- Each axle turns one flap of a small fruit basket through 70°.
- Positions run from the blind end of its bore. Plain bushes of 6.04 mm bore: 0.4 to 7.4 and 69.4 to 76.4 mm. Nylon flap: 7.7 to 69.1 mm. Aluminium gear, 12 mm wide: from 76.9 mm.
- The gear's outer half belongs to a motor shaft or a peg, which begins at 83.4 mm. The motor shaft is 6 mm with one flat, 2.3 mm from its axis.
- The axle is pushed in from the gear's end, through bush, flap and bush. The gear follows.
- Torque: 0.3 N m in work, 0.8 N m if a flap jams.
- Fruit juice and washing. 168 a year.

Since the axle slides in through everything, it must have one section from end to end. I take 304 bar, which stands juice, ground to 5.96 mm for 0.08 mm of play in the bushes.

For torque I mill a flat 2.3 mm from the axis, the same as the motor shaft's, so the gear needs only one bore shape. The flat runs the whole length, because flap and gear both use it. A cross pin would weaken a 6 mm axle and couldn't be fitted inside the basket.

The gear is the tight spot: with its 0.5 mm of end play, at least 5.1 mm of engagement remains. At 0.8 N m, half the flat's width presses with about 630 N, or 65 MPa on average, which aluminium bears. The nylon flap has 61 mm and sees only 5 MPa.

A length of 82.5 mm leaves 0.9 mm before the motor shaft. Both ends are chamfered 0.4 mm so that they don't scrape the bushes.

CAD program (CadQuery, mm):

```python
"""Flap axle. Along z; one flat drives flap and gear."""

import cadquery as cq

BASKET_X = (-72, 4)
FLAP_PIN = 6
FLAP_FLAT = 2.3
GEAR_WIDE = 12
GEAR_X = BASKET_X[1] + 0.5
FLAP_AXLE = (FLAP_PIN - 0.04, GEAR_X + GEAR_WIDE / 2 - BASKET_X[0])

r, long = FLAP_AXLE[0] / 2, FLAP_AXLE[1]
axle = (
    cq.Workplane("XY")
    .circle(r)
    .extrude(long)
    .faces("<Z or >Z")
    .chamfer(0.4)
)
flat = cq.Workplane("XY").box(2 * r, r - FLAP_FLAT, long, centered=False)
axle = axle.cut(flat.translate((-r, FLAP_FLAT, 0)))

result = axle
```
